- Purpose: stops a vacuum robot's fan from drawing room air past its inlet, without passing its vibration on.
- Datum: the fan's flat top face and its axis.
- The inlet spigot is 24 mm across and stands 4.4 mm up from that face, which has a radius of 27 mm.
- An air duct lies over it with a hole of 24.3 mm. Its flat underside is 2.5 to 2.9 mm above the fan's face, as it slopes slightly; on one side it ends 16.7 mm from the axis, with an edge rounded by 2.5 mm.
- The fan sits on rubber mounts; allow 0.5 mm of movement up or down.
- Pressure difference: up to 4,000 Pa, lower inside. Warm, dry, clean air.
- The duct is lowered on to it at assembly and stays.
- 60,000 a year.

Soft closed-cell foam does both jobs: it fills a sloping gap and hardly couples the fan to the duct. Open cells would let room air through the ring itself. A flat ring can be die-cut from sheet, with no mould to pay for.

The bore is 24 mm, so the ring centres itself on the spigot, which also keeps the suction from pulling it inward. The outside is 34 mm. On the duct's short side only about 2 mm of flat floor bears on the ring, which has to be enough.

The sheet is 4 mm thick. In place it is pressed to between 2.5 and 2.9 mm, roughly a third. If the fan sinks by 0.5 mm, the widest gap becomes 3.4 mm and the foam still bears. A 3 mm sheet would lose contact there. The ring is glued to the fan, so it can't shift while the duct goes on.

CAD program (FreeCAD, mm):

```python
"""Fan seal."""

import FreeCAD as App
import Part
from FreeCAD import Vector

FAN_INLET = 28


def ring(outer, inner, z0, z1):
    base = Vector(0, 0, z0)
    return Part.makeCylinder(outer / 2, z1 - z0, base).cut(
        Part.makeCylinder(inner / 2, z1 - z0, base)
    )


seal = ring(FAN_INLET + 6, FAN_INLET - 4, 0, 4)

result = seal
Part.show(result)
```
